A motor's power socket stands through a slot in a metal plate, with an optical encoder on the far side. The gap round the socket must be closed against dust, and the socket kept from shaking. Datum: the plate's rear face, z rearward, slot centre.

- Socket: 4.6 x 12.6 mm, corners R0.75, centred in the slot; it ends at z = 1.8, where a plug of the same outline goes in.
- Slot: 6.1 x 14.1 mm, corners R1.5 at the rear face, narrowing forward by 3° a side; the plate is 2.5 mm thick.
- The encoder's round body passes 3.7 mm from the slot's centre, on one long side.
- Fitted from the rear, by hand, after the socket is in place and before the encoder.
- 115 °C; no load but vibration.
- Quantity: 20,000 a year.

The gap is 0.75 mm all round, so a soft sleeve can fill it and take up the socket's position error. I mould it in silicone, which stands 115 °C.

It is 0.05 mm oversize on the outside and 0.05 mm undersize in the hole, on every side. That is enough to grip both neighbours and still go in by hand. The outside tapers by 3° like the slot, so it starts easily and tightens at the end.

A rim stops it at the rear face. It reaches out 0.6 mm at the two ends, but only 0.3 mm on the long sides, since the slot's edge lies only 0.65 mm from the encoder. It is 1 mm thick and stays 0.8 mm below the socket's mouth, clear of the plug. The mould parts at the back of the rim.

With 0.6 mm all round, the rim would clear the encoder by only 0.05 mm, which is less than the tolerances of the moulding and the cast slot. The encoder could then come down on the rim's edge, pinch it and sit askew. The 0.3 mm leaves 0.35 mm to the encoder, or 0.3 mm once the socket has spread the hole. Both long sides are alike, so the bushing fits either way round.

The model, in build123d:

```python
"""Phase bushing."""

from build123d import *

CORE_DRAFT = 3
SHIELD_WEB = 2.5
PHASE_SOCKET = (4.6, 12.6)
PHASE_SOCKET_CORNER = 0.75
SLOT_PLAY, BUSH_RIM, BUSH_SIDE_RIM, BUSH_RIM_THICK, BUSH_OVER = 0.75, 0.6, 0.3, 1, 0.05


def socket_outline(z, grow=0):
    """The section of the phase socket, or an outline that lies so far outside it."""
    with BuildSketch(Plane.XY.offset(z)) as face:
        RectangleRounded(*(size + 2 * grow for size in PHASE_SOCKET), PHASE_SOCKET_CORNER + grow)
    return face.sketch


with BuildPart() as bushing:
    extrude(socket_outline(0, SLOT_PLAY + BUSH_OVER), -SHIELD_WEB, taper=CORE_DRAFT)
    # the rim is narrower on the long sides, to clear the encoder
    with BuildSketch():
        RectangleRounded(PHASE_SOCKET[0] + 2 * (SLOT_PLAY + BUSH_SIDE_RIM), PHASE_SOCKET[1] + 2 * (SLOT_PLAY + BUSH_RIM), PHASE_SOCKET_CORNER + SLOT_PLAY + BUSH_SIDE_RIM)
    extrude(amount=BUSH_RIM_THICK)
    extrude(socket_outline(0, -BUSH_OVER), SHIELD_WEB, both=True, mode=Mode.SUBTRACT)

result = bushing.part
```
